- Job: the upper half of an end stop on a camera track. It carries a rubber buffer that catches a rolling truck.
- Datum: the axis of the rail, a steel tube of 32 mm outside diameter.
- Below the rail sits a cap, 60 mm wide and 16 mm long along the rail. Two M6 screws come up through it, 22 mm to either side of the axis.
- The buffer is 25 mm in diameter and 25 mm long, with an M6 stud 10 mm long.
- The truck's end face is a wedge from 24 to 66 mm above the axis, widening upward.
- The stop should slip along the rail at about 650 N rather than stop the load dead.
- It must go on anywhere along the rail between its feet, which are welded to the tube's underside 530 mm or more apart, without marking a painted tube by drilling.
- Studio use, dry. 160 a year.

The stop has to grip by friction and let go at a known force, so it is a split clamp. Its bore is 32.2 mm, and its lower face ends 1 mm above the rail's axis. With a cap made the same way, 2 mm stays open and the screws always pull on the tube.

At 1 N m each M6 screw gives about 1 / (0.2 x 0.006) = 830 N. Two screws, two halves and a friction of 0.2 give 2 x 1,660 x 0.2 = 660 N.

That holds only while both halves lie flat on the tube. The truck pushes 26 mm above the top of the tube, so 650 N tips this half with 16.9 N m. The cap's share of the grip, 330 N, drags on the screws some 30 mm below the top of the tube and adds 9.9 N m, which makes 26.8 N m. In a half only 16 mm long the screws are 8 mm from its edge and hold it down with 1,660 x 0.008 = 13.3 N m. It rocks onto that edge, its grip then grows faster than the push, and it jams and stops the load dead. So this half is 40 mm long along the rail, with the screws in the middle of that length: 1,660 x 0.020 = 33 N m. I have asked the cap's designer for 40 mm too, instead of 16, with the screw holes in the middle.

I cut it from 40 mm aluminium 6061-T6 plate by water jet, since the whole shape is one flat outline, and the bore is finished on the mill so that it lies true. Drilling and tapping follow. All three M6 threads, the buffer's and the two screws', are blind, 12 mm deep.

The buffer's hole is 42 mm above the axis, the middle of the truck's face less a little. The ear is 28 mm wide and ends at 56 mm, so it backs the full 25 mm of rubber. It is black anodised.

CAD program (build123d, mm):

```python
"""Track stop. The rail's axis is Z and Y points up; the buffer sits on the face at z = 0."""

import math
from functools import cache
from build123d import *

PITCH = {3: 0.5, 4: 0.7, 5: 0.8, 6: 1, 8: 1.25, 10: 1.5, 12: 1.5, 16: 1.5, 20: 1.5}  # from M12 on, fine threads
RAIL_D = 32
STOP_R, STOP_EAR, STOP_T, STOP_BUFFER_Z = 30, 56, 40, 42  # end stops; long enough along the rail not to tip and jam
STOP_SCREW_X, STOP_GAP = 22, 2
UP = (0, 0, 1)
CUT = Mode.SUBTRACT


def on(x, y, z, normal=UP):
    """A place on a face, its z pointing out of that face."""
    return Plane((x, y, z), z_dir=normal).location


def outline(*corners, plane=Plane.XY):
    """A closed sketch through (x, y); a third number rounds that corner, or chamfers it if negative."""
    with BuildSketch(plane) as sketch:
        Polygon(*[corner[:2] for corner in corners], align=None)
        for x, y, size in (corner for corner in corners if len(corner) > 2 and corner[2]):
            vertex = sketch.vertices().sort_by_distance((x, y, 0))[0]
            if size > 0:
                fillet(vertex, size)
            else:
                chamfer(vertex, -size)
    return sketch.sketch


def lathe(*corners, mode=Mode.ADD):
    """Revolves the half section through (r, z) about Z."""
    add(revolve(outline(*corners, plane=Plane.XZ), Axis.Z, mode=Mode.PRIVATE), mode=mode)


@cache
def cutter(*corners):
    with BuildPart() as tool:
        lathe((0, 0), *corners)
    return tool.part


def tapped(m, depth):
    """A blind thread; the tap drill runs on by two pitches and ends in its point."""
    r, end = round(m - PITCH[m], 1) / 2, depth + 2 * PITCH[m]
    add(cutter((m / 2, 0), (m / 2, -depth), (r, -depth), (r, -end), (0, -end - r * math.tan(math.radians(20)))), mode=CUT)


def stop_half(*half):
    """One half of a clamp on the rail."""
    with BuildPart() as part:
        with BuildSketch():
            add(outline((STOP_R, STOP_GAP / 2), *half, *[(-x, *rest) for x, *rest in half[::-1]], (-STOP_R, STOP_GAP / 2)))
            Circle(RAIL_D / 2 + 0.1, mode=CUT)
        extrude(amount=STOP_T)
    return part.part


with BuildPart() as part:
    add(stop_half((STOP_R, 12, 4), (14, STOP_R + 2, 6), (14, STOP_EAR, 8)))
    with Locations(on(0, STOP_BUFFER_Z, 0, (0, 0, -1))):
        tapped(6, 12)  # for the buffer's stud
    with Locations(*[on(s * STOP_SCREW_X, STOP_GAP / 2, STOP_T / 2, (0, -1, 0)) for s in (-1, 1)]):
        tapped(6, 12)

result = part.part
```
